The foremost cross member of a delivery robot's floor frame joins two 20 mm square side rails whose inner faces stand 133 mm each side of the middle. Two 20 mm square posts stand on it at 70 mm each side, and two blocks that carry the body shell rest on its top at 100 mm each side, each with an M4 thread facing down. These blocks must be able to shift by 0.7 mm in any direction before they are tightened from below. Driven against a wall, the robot presses on the front of the member with up to 550 N through a foam strip. It works in road spray, and 60 are needed a year.

The member must be weldable to the rails and flush with them, so I take the same 20 × 20 section in S235, sawn to 266 mm. A narrow obstacle at mid-span gives 550 × 266 / 4 = 37 N m, about 85 MPa with a 1 mm wall, so thicker tube isn't needed.

The shell blocks are screwed from inside the tube. At each of the two places a 9.5 mm hole in the lower wall lets the 7.6 mm screw head through, and a 5.5 mm hole in the upper wall takes the shank. That leaves 0.75 mm of shift each way, and the screw clamps one wall only, so the tube isn't crushed. Both holes lie in the top and bottom walls, near the neutral axis of a push from the front. They are drilled in a jig before welding, and the finished frame is powder coated.

The part in CadQuery (millimetres):

```python
"""Bumper beam."""

import cadquery as cq

BLOCK_SCREW_HOLE = 5.5
TUBE, TUBE_R, LIGHT_WALL = 20, 2, 1
RAIL_X = 143
CHIN_X = 100
BEAM_L = 2 * RAIL_X - TUBE
HEAD_HOLE = 9.5

bore = TUBE - 2 * LIGHT_WALL
inside = cq.Workplane("XY").box(BEAM_L, bore, bore).edges("|X").fillet(TUBE_R - LIGHT_WALL)

result = (
    cq.Workplane("XY")
    .box(BEAM_L, TUBE, TUBE)
    .edges("|X")
    .fillet(TUBE_R)
    .cut(inside)
    .faces("<Z")
    .workplane(origin=(0, 0, 0))
    .pushPoints([(-CHIN_X, 0), (CHIN_X, 0)])
    .cboreHole(BLOCK_SCREW_HOLE, HEAD_HOLE, 5)
)
```
